The dirty-water tank of a scrubber-dryer has a round lid without a latch. It simply rests on the tank's neck, and the suction inside pulls it down. The joint between them has to be airtight.

- Tank neck: a flat, level ring from the 140 mm mouth to 158 mm outside.
- Lid: a formed plastic flange, 164 mm across, with a dish that dips into the mouth.
- Suction: 6 kPa, with no other closing force than the lid's small weight.
- Both faces are formed plastic and not perfectly flat.
- The lid is lifted off by hand every day, and the seal must come away with it.
- Dirty water and detergent splash on it. 300 a year are needed.

Suction is the only closing force: 6 kPa over a circle of 150 mm gives 106 N. The seal must therefore yield to a light load and still fill the waves of two formed faces. Solid rubber would be too hard for that, so I use soft foam, 4 mm thick. It must be closed-cell, such as a soft EPDM sponge: open cells would let air through and soak up the dirty water.

The ring is 142 mm inside and 158 outside. That makes it 8 mm wide, and the 106 N presses on 3,770 mm², or 0.028 N/mm². Its outside matches the neck. Its bore is 2 mm larger than the mouth, so the foam doesn't hang into the opening, where it would catch dirt.

It is die cut from sheet, as a flat ring needs no mould. It is glued to the lid's flange, so it lifts off with the lid and the neck stays clear for rinsing.

The part in build123d (millimetres):

```python
"""Lid gasket."""

from build123d import *

NECK_D = 158
MOUTH_D = 140
GASKET_T = 4


def outline(points, plane=Plane.XY):
    """A polygon of (u, v) or (u, v, corner radius)."""
    turn = sum(a[0] * b[1] - a[1] * b[0] for a, b in zip(points, [*points[1:], points[0]]))
    with BuildSketch(mode=Mode.PRIVATE) as sketch:
        Polygon(*[p[:2] for p in (points if turn > 0 else points[::-1])], align=None)
        for u, v, radius in (p for p in points if len(p) > 2 and p[2]):
            fillet(sketch.vertices().sort_by_distance((u, v, 0))[0], radius)
    return plane * sketch.sketch


def turned(profile, mode=Mode.ADD):
    """A round body about z from (radius, z)."""
    revolve(outline(profile, Plane.XZ), Axis.Z, mode=mode)


def round_part(profile):
    with BuildPart() as part:
        turned(profile)
    return part.part


bore = MOUTH_D + 2
outside = NECK_D
high = GASKET_T
low = 0

result = round_part([(bore / 2, low), (outside / 2, low), (outside / 2, high), (bore / 2, high)])
```
